- Bending link of a welding robot's wrist, 1.28 m from the shoulder, so mass counts. Datum: wrist centre; x is the bend axis, -z points to the tool.
- Forearm fork: 104 mm inside. Its -x side has a 6 mm slot for the key that masters the bend joint, J5: from 44 mm off the bend axis outward, at 120 degrees from y toward z, when the tool points square down from the forearm.
- +x: reducer output, pilot 44 mm, face at x = 30, six M5 on a 27 mm circle, screwed from the -x side. Its 63 mm case reaches in to x = 37.
- -x: trunnion, spigot 40 mm, seat at x = -50, four M3 on 46.5 mm.
- Tool end: bearing housing, spigot 78 mm, seat at z = -90, six M4 on 85 mm. A 63 mm ring gear turns at z = -86 to -75.
- Pinion sleeve: 18 mm, at x = -36, y = 0.5, z = -73.5 to -23, turned by two M3 screws. It stands on two 9 mm washers, each held by an M3 screw 12.2 mm from its axis.
- A 24 mm torch cable passes through the middle and swings 130 degrees down, 120 up.
- Peak torque: 34 N m bending, 25 N m twisting.
- Two pieces keep the gears' grease from the cable: a 37 mm plug in the -x cheek, whose 40 mm collar seats at x = -20.5, and a bush pressed into a 35 mm bore, z = -73.5 to -57.
- Greased gears; 300 a year.

The cable takes the centre, so the housing is two cheeks on a round foot. Between them is a 36 mm slot, open at the top, which leaves 6 mm on each side of the cable as it swings.

Sand-cast A356 keeps the link light, and one core forms the slot and the main openings. All seats are then machined. The cheeks are 100 mm over their faces, 2 mm clear of the fork on each side.

The reducer bolts to a 12 mm web. Its screw heads are sunk 5 mm, out of the cable's way, and 7 mm of metal stays under them. At 34 N m, each of the six carries 34 / (6 x 0.0135) = 420 N across. A 37 mm hole through the other cheek lets them in.

That cheek also holds the gears: a 40 mm bore for the trunnion's spigot, and the sleeve's bore from below, with 9 mm of wall toward the cable. A 66 mm room clears the ring gear.

The model, in CadQuery:

```python
"""Wrist housing."""

import math
import cadquery as cq

LEAD_IN = 0.5
H7 = 0.02  # on a bore that takes a bought unit
SLIDE = 0.01
PITCH = {3: 0.5, 4: 0.7, 5: 0.8, 6: 1, 8: 1.25, 10: 1.5, 12: 1.75, 16: 2}
CLEAR = {3: 3.4, 4: 4.5, 5: 5.5, 6: 6.6, 8: 9, 10: 11, 12: 13.5, 16: 18}
TAP_DRILL = {3: 2.5, 4: 3.3, 5: 4.2, 6: 5, 8: 6.8, 10: 8.5, 12: 10.2, 16: 14}
DRILL_POINT = 140
MARK_W = 6


def polar(r, angle, centre=(0, 0)):
    return (centre[0] + r * math.cos(math.radians(angle)), centre[1] + r * math.sin(math.radians(angle)))


def circle_of(d, count, start=0, centre=(0, 0)):
    return [polar(d / 2, start + 360 * k / count, centre) for k in range(count)]


def slope(angle):
    return math.tan(math.radians(angle))


def across(axis, level):
    """The workplane at that level whose own x and y are the two other coordinates."""
    return cq.Workplane("YZ", origin=(level, 0, 0)) if axis == "X" else cq.Workplane("XY", origin=(0, 0, level))


def disc(axis, d, start, end, spots=[(0, 0)]):
    return across(axis, start).pushPoints(spots).circle(d / 2).extrude(end - start)


def turned(profile):
    """A profile of (radius, height), revolved about Z."""
    return cq.Workplane("XZ").polyline(profile).close().revolve(360, (0, 0, 0), (0, 1, 0))


def bore(axis, d, start, end):
    """A seat with a lead-in at its start."""
    r, deep = d / 2, end - start
    tool = turned([(0, 0), (r + LEAD_IN, 0), (r, math.copysign(LEAD_IN, deep)), (r, deep), (0, deep)]).val()
    return across(axis, start).eachpoint(lambda loc: tool.moved(loc), True)


def tap(axis, size, level, depth, spots):
    """Blind tapped holes that run up the axis, depth at full size."""
    r, core = size / 2, TAP_DRILL[size] / 2
    drilled = depth + 2.5 * PITCH[size]
    tip = drilled + core / slope(DRILL_POINT / 2)
    tool = turned([(0, 0), (r, 0), (r, depth), (core, depth), (core, drilled), (0, tip)]).val()
    return across(axis, level).pushPoints(spots).eachpoint(lambda loc: tool.moved(loc), True)


NOSE_R = 48
J5_PILOT_D = 63
J5_OUTPUT_D = 44
J5_OUTPUT_FACE = 30
J5_MARK = (120, (NOSE_R - 1, NOSE_R + 6))  # J5 is mastered with the flange down
CHEEK = 50
CHEEK_R = 46
SLOT = 18
SLOT_FLOOR = -57
WRIST_R = 47.5
WRIST_END = -90
GEAR_MODULE, RING_TEETH, PINION_TEETH = 0.8, 77, 13
J6_SHAFT = (-GEAR_MODULE * (RING_TEETH + PINION_TEETH) / 2, 0)
GEAR_ROOM_D = 40
PLUG_HOLE = 37
PLUG_SEAT = SLOT + 2.5
HOUSING_SPIGOT = 78
ECCENTRIC_D = 18
THROW = 0.5
ECCENTRIC_FOOT = -73.5
ECCENTRIC_STEP = -23
ECCENTRIC_AT, ECCENTRIC_FLAT = (J6_SHAFT[0], THROW), (7.5, -58)  # the flat: from the axis, and its level
J5_ROOM_FLOOR = CHEEK - 15
J5_HOLES = circle_of(27, 6)
PILOT_FLOOR = WRIST_END + 3.5
RING_ROOM_FLOOR = PILOT_FLOOR + 13
KEEPERS = [polar(12.2, a, ECCENTRIC_AT) for a in (-80, 80)]


def wrist_body():
    # the cheeks: a band drawn tight round two circles
    foot, foot_r = (0, -60), 22
    right = math.degrees(math.acos((CHEEK_R - foot_r) / 60)) - 90
    left = 180 - right
    cheeks = (
        cq.Workplane("YZ", origin=(-CHEEK, 0, 0))
        .moveTo(*polar(CHEEK_R, right))
        .threePointArc((0, CHEEK_R), polar(CHEEK_R, left))
        .lineTo(*polar(foot_r, left, foot))
        .threePointArc((0, foot[1] - foot_r), polar(foot_r, right, foot))
        .close()
        .extrude(2 * CHEEK)
    )
    barrel = turned([(0, WRIST_END), (WRIST_R, WRIST_END), (WRIST_R, SLOT_FLOOR + 2), (30, -36), (0, -36)])
    barrel = barrel.edges(cq.selectors.NearestToPointSelector((0, 0, SLOT_FLOOR + 2))).fillet(4)
    return cheeks.union(barrel)


def make_wrist_housing():
    wrist = wrist_body()
    slot_h = CHEEK_R + 2 - SLOT_FLOOR
    wrist = wrist.cut(
        cq.Workplane("XY", origin=(0, 0, SLOT_FLOOR)).box(2 * SLOT, 132, slot_h, centered=(True, True, False))
    )

    # J5 output, in the +X cheek
    wrist = (
        wrist.cut(bore("X", J5_PILOT_D + 3, CHEEK, J5_ROOM_FLOOR))
        .cut(bore("X", J5_OUTPUT_D + H7, J5_ROOM_FLOOR, J5_OUTPUT_FACE))
        .cut(disc("X", CLEAR[5], J5_OUTPUT_FACE, SLOT, J5_HOLES))
        .cut(disc("X", 9.5, SLOT, SLOT + 5, J5_HOLES))  # sunk, clear of the torch cable
    )

    # gear room, in the -X cheek
    angle, radii = J5_MARK
    zero_mark = (
        across("X", -CHEEK)
        .center(*polar(sum(radii) / 2, angle))
        .slot2D(radii[1] - radii[0] + MARK_W, MARK_W, angle)
        .extrude(8)
    )
    wrist = (
        wrist.cut(bore("X", GEAR_ROOM_D, -CHEEK, -PLUG_SEAT))
        .cut(disc("X", PLUG_HOLE, -PLUG_SEAT, -SLOT))  # the J5 output screws go in through it
        .cut(tap("X", 3, -CHEEK, 8, circle_of(46.5, 4, 45)))
        .cut(zero_mark)
    )

    # the end that takes the J6 housing
    wrist = (
        wrist.cut(bore("Z", HOUSING_SPIGOT, WRIST_END, PILOT_FLOOR))
        .cut(disc("Z", 66, PILOT_FLOOR, RING_ROOM_FLOOR))
        .cut(disc("Z", 2 * SLOT - 1, RING_ROOM_FLOOR, RING_ROOM_FLOOR + 17))
        .cut(disc("Z", ECCENTRIC_D + SLIDE, WRIST_END, ECCENTRIC_STEP + 0.1, [ECCENTRIC_AT]))
        .cut(disc("Z", 16, ECCENTRIC_STEP, ECCENTRIC_STEP + 6, [ECCENTRIC_AT]))
        .cut(tap("Z", 4, WRIST_END, 11, circle_of(85, 6, 30)))
    )

    # two screws turn the eccentric against each other, and lock it
    setting_taps = [(THROW + y, ECCENTRIC_FLAT[1]) for y in (-3, 3)]
    wrist = (
        wrist.cut(disc("X", 3, -CHEEK, -CHEEK + 6.5, setting_taps))
        .cut(disc("X", 4, -CHEEK, -CHEEK + 5.5, [(THROW, -77)]))  # grease tap
        .cut(disc("Z", 10, WRIST_END, ECCENTRIC_FOOT, KEEPERS))
        .cut(tap("Z", 3, ECCENTRIC_FOOT, 8, KEEPERS))
    )
    return wrist


result = make_wrist_housing()
```
